- Sets the preload of two tapered roller bearings in a robot's wrist hinge.
- It lies between a flat housing face, about 82 mm across, and the flange of a bearing bush.
- Datum: the hinge axis.
- The bush's flange is 80 mm across; below it the bush is 44 mm in diameter.
- Four M5 screws pass through the flange on a 62 mm circle, at 0, 90, 180 and 270°.
- The bush pushes one bearing inward, so each 0.1 mm under its flange moves that bearing by 0.1 mm.
- Housing, bush and bearings can add up to between 0.3 and 1 mm of space to fill; 0.5 mm is nominal.
- The edge is open to splashing water.
- One per robot, 300 robots a year.

The hinge needs a spacer whose thickness is picked at assembly, after measuring. Cold-rolled stainless sheet won't rust at its open edge, which would change the setting. But it comes in steps of about 0.1 mm, so the nearest sheet can be 0.05 mm off, and tapered rollers turn that into play or a heavy overload. Where it comes closer, a second ring of the same outline, cut from 0.05 mm stainless shim foil, goes in with the first; that halves the largest error to 0.025 mm. The fitter measures the rings with a micrometer, as sheet itself varies by some hundredths. The nominal sheet is 0.5 mm, and the fitter chooses from 0.3 to 1 mm. A thicker shim takes preload away.

The ring is laser-cut: changing thickness then needs only another sheet, not another tool. It covers the whole flange, 80 mm outside, so the screws clamp it flat and can't tip the bush. Its 45 mm bore clears the bush by 0.5 mm all round, so the bush is centred by its seat alone. Four 5.5 mm holes let the screws through and keep the ring from turning. It is one closed ring, not loose segments, because a missing segment would set the bearing askew.

The model, in OpenSCAD:

```openscad
// Pivot shim.

$fn = 96;

clear_5 = 5.5;
pivot_cap = 80;
pivot_circle = 62;
pivot_shim = 0.5;  // under the bush, chosen from 0.3 to 1 for the bearings' preload
pivot_shim_bore = 45;

module ring(d, count, first = 0) {
    for (k = [0 : count - 1])
        rotate(first + 360 * k / count)
            translate([d / 2, 0])
                children();
}

linear_extrude(pivot_shim)
    difference() {
        circle(d = pivot_cap);
        circle(d = pivot_shim_bore);
        ring(pivot_circle, 4)
            circle(d = clear_5);
    }
```
